- Needed: 50,000 a year, to close the underside of a hobby servo, support its circuit board and grip its lead.
- Datum: middle of the seam with the case above; the lead leaves at −x.
- Case above: 40.3 × 19.6 mm outside. Over the board its opening is 17.5 wide, clear from x = −15.9 to +0.9.
- Board: 18 × 17 × 1, its two corners toward the lead notched 1.5 × 3.1 to clear the screw pillars, centred at x = −8.25, underside 2.5 above the seam; ledges above it, at x = −13.85 and −1.35, stand at 3.7.
- Four screws at x = ±17.85, y = ±7.5: 2 mm shanks, heads 3.3 × 1.1 that seat 3.3 below the seam and must not touch the ground.
- Rubber grommet, centred 1.4 below the seam: neck 5.6 wide, 3.2 high, 1.4 long, to be squeezed by 0.4 both ways.
- Motor: 16 mm across, centred at x = 10.3, down to 1.2 below the seam, its 4.8 mm rear bearing to 2.4; its tags at x = 7.8, y = ±4.5 reach 3.2 below.
- Room below the seam: 6 mm.

A shallow tray does all of this, moulded in PA6-GF30 with a straight pull and parted at its rim. It is 5 mm deep with a 1.2 mm floor, which leaves 0.6 mm under the motor's tags.

Two lips, 1 mm high and 0.9 thick, run along the board's side of the opening with 0.05 mm of play and locate the cover sideways; lengthwise its screws do, to about 0.1 mm. Posts rise from them to 2.5 mm above the seam. The board rests there with 0.2 mm of play under the ledges, so closing the case can't bend it.

Each corner is relieved 1.7 mm deep, and the screw heads end 0.6 mm above the ground.

The grommet's notch is 5.2 × 2.8 mm and open at the seam, so the case above completes the squeeze. A chamfer runs round the base, below a height of 3 mm. Under the notch it starts at 1 mm, because the higher chamfer would thin the wall that the grommet's neck straddles.

CAD program (CadQuery, mm):

```python
"""Bottom cover. x runs from the case's lead end and z up from the ground; the middle of the seam lies at (20.35, 0, 5)."""

import math
import cadquery as cq

CASE_LENGTH = 40.7
CASE_WIDTH = 20
CASE_CORNER = 0.8
CASE_MID = CASE_LENGTH / 2
DRAFT = 0.6
LOWER_SEAM = 5
DECK = 25.4  # top of the case above, from which its walls lean in
ROOF_DRAFT = 2
COVER_DRAFT = 2
COVER_CREASE, COVER_CHAMFER = 3, 28  # height and angle of the chamfer round the base
RELIEF_SIZE, RELIEF_DEPTH, RELIEF_DRAFT = (4.8, 4.9), 1.7, 10
SILL_CREASE = 1  # under the grommet the end wall runs on down to this height
GEAR_MODULE = 0.5  # of two gears in the case above; only the distance between their shafts counts here
THIRD_PINION, OUTPUT_WHEEL = 11, 33  # teeth
MESH_PLAY = 0.03  # each pair of shafts stands this much wider than its pitch circles, for the scatter of the moulded seats
OUTPUT_X = 10.3
CENTRE_X = OUTPUT_X + GEAR_MODULE * (THIRD_PINION + OUTPUT_WHEEL) / 2 + MESH_PLAY
PROUD = 0.1  # widens the screw holes at the seam
SCREW_CLEARANCE = 2.2
SCREW_INSET = 2.5
SCREWS = [(x, side * (CASE_WIDTH / 2 - SCREW_INSET)) for x in (SCREW_INSET, CASE_LENGTH - SCREW_INSET) for side in (-1, 1)]
WALL = 1.2
RIB = 0.9
FIT = 0.05  # a side, between mouldings
INSIDE_ROUND = 0.4
PILLAR_R = 1.9  # round each case screw
BODY_ROOM_INSET = 1.25
LEDGE_X = (6.5, 19)  # ledges above the board, posts below it
COVER_ROOM_INSET, COVER_LIP, COVER_POST = 1.55, 1, 2
LOWER_INSET = (DECK - LOWER_SEAM) * math.tan(math.radians(DRAFT))
BAY_END = CENTRE_X  # here begins the wall between board and motor, in the case above
BOARD_Z = 7.5
LEAD_Z = 3.6
GROMMET_NOTCH = (5.2, 2.8)


def level(z, x=0, y=0):
    return cq.Workplane("XY", origin=(x, y, z))


def corner_pads(length, width, corner):
    """Four fields that reach in from the case's corners."""
    return (
        cq.Sketch()
        .rarray(CASE_LENGTH, CASE_WIDTH, 2, 2)
        .rect(2 * length, 2 * width)
        .reset()
        .vertices()
        .fillet(corner)
        .reset()
    )


def room_plan(inset, pillar=PILLAR_R):
    """The inside of a case piece, between the four screw pillars."""
    reach = SCREW_INSET + pillar
    x, y = CASE_LENGTH / 2 - reach + 0.01, CASE_WIDTH / 2 - reach + 0.01
    return (
        cq.Sketch()
        .rect(CASE_LENGTH - 2 * inset, CASE_WIDTH - 2 * inset)
        .rarray(CASE_LENGTH, CASE_WIDTH, 2, 2)
        .rect(2 * reach, 2 * reach, mode="s")
        .reset()
        .vertices(">X or <X or >Y or <Y")
        .fillet(INSIDE_ROUND)
        .reset()
        .vertices(cq.selectors.BoxSelector((-x, -y, -1), (x, y, 1)))
        .fillet(pillar)
        .reset()
    )


def base_chamfer(inset, crease, angle, floor):
    """All that lies above the chamfer which begins at the height crease."""
    top = LOWER_SEAM + COVER_LIP
    inset -= (top - crease) * math.tan(math.radians(angle))
    return (
        level(top, CASE_MID)
        .rect(CASE_LENGTH - 2 * inset, CASE_WIDTH - 2 * inset)
        .extrude(floor - top, taper=angle)
    )


def chamfered_tray(crease):
    outline = (
        cq.Sketch()
        .rect(CASE_LENGTH - 2 * LOWER_INSET, CASE_WIDTH - 2 * LOWER_INSET)
        .vertices()
        .fillet(CASE_CORNER - LOWER_INSET)
        .reset()
    )
    inset = LOWER_INSET + (LOWER_SEAM - crease) * math.tan(math.radians(COVER_DRAFT))
    return (
        level(LOWER_SEAM, CASE_MID)
        .placeSketch(outline)
        .extrude(-LOWER_SEAM, taper=COVER_DRAFT)
        .intersect(base_chamfer(inset, crease, COVER_CHAMFER, 0))
    )


def cover_skin():
    """The cover before it is hollowed."""
    # sill under the grommet
    sill = chamfered_tray(SILL_CREASE).intersect(
        level(0).rect(2 * SCREW_INSET, GROMMET_NOTCH[0]).extrude(LOWER_SEAM)
    )
    reliefs = (
        level(0, CASE_MID)
        .placeSketch(corner_pads(*RELIEF_SIZE, PILLAR_R))
        .extrude(RELIEF_DEPTH, taper=RELIEF_DRAFT)
    )
    return chamfered_tray(COVER_CREASE).union(sill).cut(reliefs)


lip_outside = CASE_WIDTH / 2 - BODY_ROOM_INSET - FIT
lip_from, lip_to = SCREW_INSET + PILLAR_R + INSIDE_ROUND, BAY_END - INSIDE_ROUND
lips = [(lip_to - lip_from, RIB, (lip_from + lip_to) / 2, side * (lip_outside - RIB / 2)) for side in (-1, 1)]
notch_floor = LEAD_Z - GROMMET_NOTCH[1] / 2

room = (
    level(LOWER_SEAM, CASE_MID)
    .placeSketch(room_plan(COVER_ROOM_INSET))
    .extrude(WALL - LOWER_SEAM, taper=DRAFT)
)
# the wall thickens under the lips, and widens towards the floor
spread = 2 * (LOWER_SEAM - WALL) * math.tan(math.radians(DRAFT))
for length, width, x, y in lips:
    room = room.cut(
        level(WALL, x - RIB, y)
        .rect(length + 2 * RIB + spread, width + spread)
        .extrude(LOWER_SEAM - WALL, taper=DRAFT)
    )
room = room.intersect(base_chamfer(COVER_ROOM_INSET, notch_floor, COVER_CHAMFER, WALL)).cut(
    level(WALL, CASE_MID)
    .placeSketch(corner_pads(RELIEF_SIZE[0] + RIB, RELIEF_SIZE[1] + RIB, PILLAR_R + RIB))
    .extrude(RELIEF_DEPTH, taper=RELIEF_DRAFT)
)

cover = cover_skin().cut(room)
# lips that locate it, and posts under the board
for length, width, x, y in lips:
    cover = cover.union(level(LOWER_SEAM, x, y).rect(length, width).extrude(COVER_LIP, taper=ROOF_DRAFT))
    for post_x in LEDGE_X:
        cover = cover.union(
            level(LOWER_SEAM, post_x, y).rect(COVER_POST, width).extrude(BOARD_Z - LOWER_SEAM, taper=DRAFT)
        )
# notch for the grommet
cover = cover.cut(level(notch_floor).rect(2 * SCREW_INSET, GROMMET_NOTCH[0]).extrude(GROMMET_NOTCH[1]))
cover = cover.cut(
    level(LOWER_SEAM)
    .pushPoints(SCREWS)
    .circle((SCREW_CLEARANCE + PROUD) / 2)
    .extrude(-LOWER_SEAM, taper=DRAFT)
)

result = cover
```
